A 500 t gantry runs on box-shaped ground beams, and this piece is the top of such a beam at its outer end. A 20 mm end plate closes the beam there and is welded to the piece's outer end. Measured from the piece's own outer end, the next top piece is butt-welded on at 4,740 mm. Two upright webs, 15 mm thick with centres 152.5 mm either side of the middle, stand under it, and a hard strip 170 wide and 10 thick is welded along its middle. Wheels 130 mm wide roll on the strip at 267 mm pitch, each with up to 289 kN. A removable end stop closes over the edges with an opening 404 mm wide. Its two feet, 25 mm thick, are held by M24 x 60 bolts 390 mm from the end and 128 mm either side of the middle. The track lies outdoors; we need 48 a year.

The wheels run midway between the webs, so the piece works as a plate bridging 305 mm. One wheel gives 289 kN × (305/4 − 130/8) = 17.3 kN m. Over one wheel pitch of 267 mm, 35 mm of thickness holds that to about 320 MPa, against a yield of 345 for S355. At 30 mm it would be over 430. The webs clamp the plate to some degree and the hard strip helps, so the true figure should be lower.

A stock flat of 400 x 35 is sawn to 4,740 mm. A butt weld laid from above, the only side in reach, can't go through 35 mm of plate between square ends. So the inner end is bevelled from the top face, 19 mm back and 33 mm deep. That is 30 degrees off square and leaves a 2 mm root, which the first run melts through. A 15 mm cross plate in the box stands right under the seam and backs it. The designer of the next top piece is asked for the same bevel on the end that meets this one. The seam is ground flush before the hard strip goes on. The 400 width leaves 2 mm a side in the end stop.

Besides the bevel, the only features drawn are two 24 mm holes for M24 threads, right through. A 60 mm bolt passes the 25 mm foot and fills the 35 mm of thread, so no nut is needed inside the closed box. The piece is painted after welding.

The part in build123d (millimetres):

```python
"""Track end flange."""

from build123d import *

TRACK_L = 19000
TRACK_W = 400
TRACK_FLANGE = 35
TRACK_END = 20
TRACK_LENGTHS = 4  # two butt-welded lengths make a section of 9.5 m, as the saw takes 6 m
TRACK_CUT = (TRACK_L - 2 * TRACK_END) / TRACK_LENGTHS
STOP_IN = 410
STOP_BOLT_X = 128
WELD_BACK, WELD_ROOT = 19, 2  # bevel of the inner end, 30 degrees off square, for a V seam welded from above
w = TRACK_W
h = TRACK_FLANGE
length = TRACK_CUT
holes = [(s * STOP_BOLT_X, STOP_IN - TRACK_END) for s in (-1, 1)]
d = 24

with BuildPart() as p:
    with BuildSketch():
        Rectangle(w, h)
    extrude(amount=length)
    if holes:
        with Locations(*[Plane.XZ * Pos(x, z) for x, z in holes]):
            Hole(d / 2, h)
    with BuildSketch(Plane.YZ):  # the top face of the track is at -y
        with BuildLine():
            Polyline((-h / 2, length - WELD_BACK), (h / 2 - WELD_ROOT, length), (-h / 2, length), close=True)
        make_face()
    extrude(amount=w, both=True, mode=Mode.SUBTRACT)

result = p.part
```
